Four free-running rollers lead a plastic web, 290 mm wide, between two side plates 352 mm apart in a wafer tape mounter. Each turns on two 6901 bearings (12 × 24 × 6 mm) on a fixed shaft whose thickest part is 14 mm. From the left plate's inner face the bearings occupy 15 to 21 mm and 331 to 337 mm, and the web runs in the middle. On two rollers, rings clamped just outside the web keep it in line, each covering the strip from 1 to 9 mm beyond the web's edge. The web pulls with up to 27 N and may wrap half a turn, so the roller carries at most 54 N. It must run true and light at about 0.1 m/s, and stand daily wiping with alcohol. The yearly need is 240.

A light pull has to start the roller, so it is a tube and not a bar: drawn 6061, 30 mm outside and 22 mm inside, faced to 322 mm to match the outer faces of the bearings.

Half a turn of web at 27 N loads it with 54 N. With a second moment of 28,300 mm⁴ over a 316 mm span, it bends by about 0.01 mm, so the web sees a straight roller.

Each end is bored 23.99 mm for 6 mm, a light press on the bearing. The 22 mm bore leaves a 1 mm shoulder that sets the bearing's depth, and clears the 14 mm shaft by 4 mm all round. Three millimetres of wall remain over the bearings.

The outside is plain from end to end, so the clamped rings can be set where the web needs them. Their strip ends 1 mm short of the bearing seats, so a clamping screw does not press on a bearing. Chamfers of 0.3 mm lead the bearings in.

The model, in CadQuery:

```python
"""Guide roller. z runs along its axis from its left end, which stands 15 mm from the left plate's inner face."""

import cadquery as cq

BEARINGS = {6002: (15, 32, 9), 6800: (10, 19, 5), 6901: (12, 24, 6), 6902: (15, 28, 7)}  # bore, outside, width
SEAT_PRESS = 0.01
GUIDE_D = 30
GUIDE_L = 322

d = GUIDE_D
length = GUIDE_L
bearing = 6901

_, seat, wide = BEARINGS[bearing]
tube = (
    cq.Workplane("XY")
    .circle(d / 2)
    .circle((seat - 2) / 2)
    .extrude(length)
    .faces("<Z")
    .workplane()
    .hole(seat - SEAT_PRESS, wide)
    .faces(">Z")
    .workplane()
    .hole(seat - SEAT_PRESS, wide)
)

# Chamfers the round edges of both ends.
tube = tube.faces("<Z or >Z").edges().chamfer(0.3)

result = tube
```
